- Sprung trigger under a drop-out fuse tube. The link's tail holds it back; when the link melts it swings, frees the latch and jerks the tail out.
- Datum: its 7.9 mm pivot pin; (out, up) in mm with the flipper against its upper stop.
- Stop: a 7.9 mm pin at (24, −18).
- Latch: two 8 mm rollers, one on each side, on a 3 mm axle at (2, −12.4). The tube's hooks press on them with up to 331 N in all, directed at the pivot.
- Room between the holder's cheeks: 28 mm.
- Torsion spring: coil 20.5 mm outside and 14.3 mm wide, round the pivot; about 1.7 Nm when latched. Its long leg, of 2.5 mm wire, pushes the flipper down about 58 mm from the pivot.
- Tail: 5 mm strand from the tube's mouth at (48, −41) to a clamp near (−30, 13). Latched at 10° from the stop, the flipper swings on to 70°, where the flat underside of the holder's crosspiece, from (−24, 3) to (−13, −3), stops it.
- Hot arc gas, weather. 20,000 a year.

The latch force points at the pivot, so it doesn't turn the flipper, and the weak tail only has to resist the spring. What remains is a light lever that catches the tail far out and lets it go cleanly.

I make it two flanks, 20 mm wide over all, with 14.8 mm between them to house the coil. In the casting only the cross-bar joins them. Each 2.6 mm flank carries half of the 331 N at the axle: 166 / (3 × 2.6) = 21 MPa.

The tail lies round a 6.5 mm cross-bar, 59 mm from the pivot. The spring's long leg presses on the same bar from above. Over the 60° swing the bar travels about 62 mm, which pulls the tail out fast. Beyond it the paddle is a fork with a 10 mm slot, open at the tip, so that the 5 mm tail is thrown free. Two rounded horns guide it.

A shallow hollow in the top edge rests on the stop pin. At 70° the flat heel below the axle lands on the crosspiece.

Flanks, bar and fork come out of one casting, with only the pivot and axle holes drilled. Stainless 304 stands the gas and the rain without a coating.

The part in build123d (millimetres):

```python
"""Flipper.

The origin is its pivot pin. Seen from the front, it is drawn turned 19 degrees (LEAN)
anticlockwise from the brief's (out, up). FLIPPER_PIN and ANCHOR_PIN keep the brief's
directions, but are measured from the hinge on which the whole holder swings.
"""

from functools import cache
from build123d import *

FLIPPER_PIN = (62, -47)
ANCHOR_PIN = (86, -65)
PIN_HOLE = 8
LEAN = 19
FLIPPER_W, FLIPPER_GAP, PADDLE_Z, PADDLE_T, FORK_X, FORK_W, HORN_X = 20, 14.8, -23, 6.5, 57, 10, 69.5
FLIPPER_SIDE = [(-3.5, -6), (2.7, -13, 1), (0.3, -17.5, 1), (21, -22.5), (50, PADDLE_Z - PADDLE_T), (FORK_X, PADDLE_Z - PADDLE_T), (FORK_X, PADDLE_Z), (28, -12, 10), (4, 5)]
PADDLE = [(48.5, -13, 2), (75.5, -13, 4), (84.5, -8, 2), (84.5, 8, 2), (75.5, 13, 4), (48.5, 13, 2)]
TAIL_BAR, TAIL_BAR_D = (54, -24.5), 6.5  # the tail lies round it, in the paddle's open fork
ROLLER_ARM = 12.5
ROLLER_TURN = 62
AXLE_D = 3
LOW = (Align.CENTER, Align.CENTER, Align.MAX)
FRONT = Rot(90, 0, 0)
RUN_OUT = 1.6  # pitches drilled past a thread


def at(point, y=0, turn=0):
    """The place at point (x, z), turned clockwise as seen from the front."""
    return Pos(point[0], y, point[1]) * Rot(0, turn, 0)


def profile(*corners, plane=Plane.XZ):
    """A face through corners (x, z), or (x, z, radius)."""
    with BuildSketch() as sketch:
        Polygon(*[c[:2] for c in corners], align=None)
        for x, z, radius in (c for c in corners if len(c) == 3):
            fillet(sketch.vertices().sort_by_distance((x, z, 0))[0], radius)
    return plane * sketch.sketch


def across(face, width, mode=Mode.ADD):
    """Extrudes a side profile evenly about the middle plane."""
    extrude(face, width / 2, both=True, mode=mode)


def boss(place, d, width):
    with Locations(place * FRONT):
        Cylinder(d / 2, width)


def drill(holes):
    """Each hole is (place, diameter, depth) or, if tapped, (place, diameter, depth, pitch); it runs down the place's -z."""
    for place, d, depth, *pitch in holes:
        with Locations(place):
            Cylinder(d / 2, depth, align=LOW, mode=Mode.SUBTRACT)
            if pitch:
                Cylinder((d - pitch[0]) / 2, depth + RUN_OUT * pitch[0], align=LOW, mode=Mode.SUBTRACT)


def through(place, d, width):
    return place * Pos(0, -width / 2) * FRONT, d, width + 1


ON_FLIPPER = at(FLIPPER_PIN, turn=LEAN)
ON_ROLLER = Rot(0, ROLLER_TURN, 0) * Pos(ROLLER_ARM, 0)  # on the flipper
FLIPPER_HOLES = [through(Pos(), PIN_HOLE, FLIPPER_W), through(ON_ROLLER, AXLE_D, FLIPPER_W)]


@cache
def flipper_gap():
    """The room for the spring, and the open fork for the link's tail."""
    with BuildPart() as gap:
        with Locations((FORK_X + 1, 0)):
            Box(70, FLIPPER_GAP, 140, align=(Align.MAX, Align.CENTER, Align.CENTER))
            Box(140, FORK_W, 140)
    return gap.part


@cache
def make_flipper(cast=False):
    with BuildPart() as flipper:
        across(profile(*FLIPPER_SIDE), FLIPPER_W)
        boss(Pos(), 15, FLIPPER_W)
        drill([through(ON_FLIPPER.inverse() * at(ANCHOR_PIN), PIN_HOLE, FLIPPER_W)])  # the anchor pin is its upper stop
        extrude(profile(*PADDLE, plane=Plane.XY.offset(PADDLE_Z)), -PADDLE_T)
        with Locations((HORN_X, 0, PADDLE_Z + 6.3)):  # horns that guide the tail
            Cylinder(8, 17, align=LOW)
        add(flipper_gap(), mode=Mode.SUBTRACT)
        boss(at(TAIL_BAR), TAIL_BAR_D, FLIPPER_GAP)
        if not cast:
            drill(FLIPPER_HOLES)
    return flipper.part


result = make_flipper()
```
